This part joins the two crank arms of a road bicycle through the frame's bearings. Measure from the frame's middle, left positive.

- Bearings: 30 mm bore, 7 mm wide, outer faces at ±34. Seats must measure 29.98 to 30.00 mm. The part enters from the left through both.
- Left bearing shield: its flat back, 33 mm across, is at +36 and must be stopped there.
- Arm sockets: 29 mm bore with eight ribs of 4.5 mm radius standing 2 mm in; the corners at the ribs' feet are rounded 3 mm. Left socket from +39 to +50.5, right from -47 to -54.5. The arms seat on the part's ends and must fit tightly.
- Right lockring: 29.6 mm bore, from -38 to -44.3.
- Arm bolts: 20 x 1 mm thread, reaching 21 mm into each end.

Load: 1,800 N across the axis at +136 or -137, in turn and over and over as in the ISO 4210-8 fatigue test, with 220 N m of torque from left to right. Light weight matters. 20,000 a year.

The worst section is where the left flutes meet the arm. They leave a 25 mm tube over the 20 mm thread; 1,800 N x 97 mm and 220 N m give about 285 MPa there, even without counting the lobes. 7075-T6 yields near 480 MPa, so aluminium, at about 83 g, will bear a single push. Fatigue is still open: each left push takes that section from 0 to 285 MPa, which counts as about 190 MPa fully reversed. The test runs for 100,000 cycles. Smooth 7075-T6 bears about 280 MPa fully reversed for that long, but the thread and flutes can halve this to 140 MPa, which is too little. The lobes will help, but the assembled crank must pass the ISO 4210-8 fatigue test before the alloy is settled.

I turn it from tube, with both seats in one chucking so that they run true, then mill the flutes. The seats are 29.99 mm. Between them the outside drops to 29.4 mm, so the left bearing slides over it freely. That seat band is only 0.02 mm wide, and ordinary turning will not hold it throughout a lot; it needs closer control or grinding.

A 33 mm collar at +36 stops the shield, and a short cone leads from it into the left flutes, which run out with 1 mm radii. The right flutes run on to -44.8 and end in 1 mm radii too; stopped square at -46, they would leave a sharp corner under 1,800 N x 91 mm. The lobes are 0.02 mm a side over the socket, with 0.3 mm lead-ins. Beyond the right seat the part is 29.2 mm, to clear the lockring. Between the 22 mm long threads the bore opens to 23.5 mm to save mass.

The model, in FreeCAD:

```python
"""Spindle."""

import math

import FreeCAD as App
import Part
from FreeCAD import Vector

HUB_T = 19
ARM_AT = {"left": 39, "right": 43}  # from the middle of the frame
EYE_DEPTH = 5
WEB_T = 2.5
SOCKET_Z = HUB_T - EYE_DEPTH - WEB_T
SPINDLE_SPLINE = (29, 8, 4.5, 2)  # an arm seats every 45 degrees
LOBE_R, LEAD_IN = 3, 0.3
ARM_TIGHT = 0.02
SHIELD_T = 2
SHELL_W, SEAT_D = 68, 29.99  # BB30 shell with 6806 bearings
SEAT_Z, BAND_Z, BAND_D, WAIST_D, STEP_L = (-24, 27), (-19.5, 24), 29.7, 29.4, 0.3
END_D, LEAD_Z = 29.2, (-37.5, -36.5)  # the ends, and the cone that leads into the bearings
COLLAR_D, COLLAR_H, COLLAR_CONE, RUN_OUT, RUN_OUT_R = 33, 1.2, 1.6, 1.2, 1
COLLAR_Z = SHELL_W / 2 + SHIELD_T
SPLINE_Z = (-46, COLLAR_Z + COLLAR_H + COLLAR_CONE)  # where the flutes begin
END_Z = (-ARM_AT["right"] - SOCKET_Z, ARM_AT["left"] + SOCKET_Z)
BOLT_D, THREAD_L, CHAMBER_D = 20, 22, 23.5
CHAMFER = 0.5
AXIS = Vector(0, 0, 1)


def polar(r, angle):
    return Vector(r * math.cos(angle), r * math.sin(angle), 0)


def spline(d, flutes, flute_r, depth, play=0):
    flute_at = d / 2 - depth + flute_r
    tip_r, flute_r, lobe_r = d / 2 - play, flute_r + play, LOBE_R - play

    # the rounding of a lobe touches both the tip circle and the flute
    lobe_at, reach = tip_r - lobe_r, flute_r + lobe_r
    turn = math.acos((lobe_at**2 + flute_at**2 - reach**2) / (2 * lobe_at * flute_at))
    flute, lobe = Vector(flute_at, 0, 0), polar(lobe_at, turn)
    side = flute + (lobe - flute) * (flute_r / reach)
    tip = polar(tip_r, turn)
    middle = lobe + (side + tip - lobe * 2).normalize() * lobe_r
    low_side, low_middle, low_tip = (Vector(p.x, -p.y, 0) for p in (side, middle, tip))

    pitch = 2 * math.pi / flutes
    arcs = [
        Part.Arc(low_tip, low_middle, low_side).toShape(),
        Part.Arc(low_side, Vector(flute_at - flute_r, 0, 0), side).toShape(),
        Part.Arc(side, middle, tip).toShape(),
        Part.Arc(tip, polar(tip_r, pitch / 2), polar(tip_r, pitch - turn)).toShape(),
    ]
    edges = [arc.rotated(Vector(), AXIS, i * 360 / flutes) for i in range(flutes) for arc in arcs]
    return Part.Face(Part.Wire(edges))


def turned(*section):
    """A section of (radius, z) points, revolved."""
    points = [Vector(r, 0, z) for r, z in section]
    return Part.Face(Part.makePolygon(points + points[:1])).revolve(Vector(), AXIS, 360)


def spindle_outside():
    """From the right flutes to the left: lead-in, seat, band, waist, band, seat and collar."""
    end, seat, band, waist = END_D / 2, SEAT_D / 2, BAND_D / 2, WAIST_D / 2
    right, left = (
        [(seat, s), (band, s + step), (band, b), (waist, b + step)]
        for s, b, step in zip(SEAT_Z, BAND_Z, (STEP_L, -STEP_L))
    )
    collar = [(seat, COLLAR_Z), (COLLAR_D / 2, COLLAR_Z), (COLLAR_D / 2, COLLAR_Z + COLLAR_H), (end, SPLINE_Z[1])]
    return [(end, SPLINE_Z[0]), (end, LEAD_Z[0]), (seat, LEAD_Z[1]), *right, *left[::-1], *collar]


d, flutes, flute_r, depth = SPINDLE_SPLINE
spindle = turned((0, SPLINE_Z[0]), *spindle_outside(), (0, SPLINE_Z[1]))

for z, end_z in zip(SPLINE_Z, END_Z):
    section = spline(*SPINDLE_SPLINE, -ARM_TIGHT).translated(Vector(0, 0, z))
    lobes = section.extrude(Vector(0, 0, end_z - z))
    tip = min(lobes.Faces, key=lambda face: abs(face.CenterOfMass.z - end_z))
    spindle = spindle.fuse(lobes.makeChamfer(LEAD_IN, tip.Edges))

for z, way in zip(SPLINE_Z, (1, -1)):
    inner = z + way * RUN_OUT
    run_out = Part.makeCylinder(
        flute_r - ARM_TIGHT, RUN_OUT, Vector(d / 2 - depth + flute_r, 0, min(z, inner))
    )
    rim = [edge for edge in run_out.Edges if abs(edge.CenterOfMass.z - inner) < 1e-6]
    run_out = run_out.makeFillet(RUN_OUT_R, rim)
    spindle = spindle.cut([run_out.rotated(Vector(), AXIS, i * 360 / flutes) for i in range(flutes)])

bolt_r, chamber_r, lip = BOLT_D / 2, CHAMBER_D / 2, CHAMFER / 2
bore = turned(
    (0, END_Z[0]),
    (bolt_r + lip, END_Z[0]),
    (bolt_r, END_Z[0] + lip),
    (bolt_r, END_Z[0] + THREAD_L),
    (chamber_r, END_Z[0] + THREAD_L),
    (chamber_r, END_Z[1] - THREAD_L),
    (bolt_r, END_Z[1] - THREAD_L),
    (bolt_r, END_Z[1] - lip),
    (bolt_r + lip, END_Z[1]),
    (0, END_Z[1]),
)

result = spindle.cut(bore).removeSplitter()
Part.show(result)
```
